- Keeps valves and a battery cell quiet and in place inside a small pump box.
- Two go with a stack of two solenoid valves, whose coil cases are 20 × 15 mm in plan. One sits between the lower valve and three narrow ribs, one between the valves, where the gap is 1 mm.
- Two go under a round cell of 18.6 mm diameter, lying 0.7 mm above a flat floor. Cross ribs leave 34 mm of floor along the cell for both.
- All four places use the same part, and it must hold by itself during assembly.
- The valves click and the pump shakes the box; there is no other load to speak of.
- 200,000 a year.

Double-sided foam tape damps the clicks and holds the units while the box is being filled, with no clip or screw. It is cut on a steel-rule die as a plain rectangle, 16 × 12 mm.

The thickness is 1 mm. That fills the gap between the valves exactly, and under the cell it is pressed down by 0.3 mm along the line of contact, which keeps the cell from rattling.

The outline has to suit both places. On a valve it stays 2 mm inside the ends and 1.5 mm inside the sides, so no sticky edge shows. Under the cell, two pads end to end, 1 mm apart, take 33 mm of the 34 mm between the ribs.

The model, in CadQuery:

```python
"""Foam pad."""

import cadquery as cq

SOLENOID = (20, 15, 13)
PAD_T = 1

result = cq.Workplane("XY").box(SOLENOID[0] - 4, 12, PAD_T).translate((0, 0, -PAD_T / 2))
```
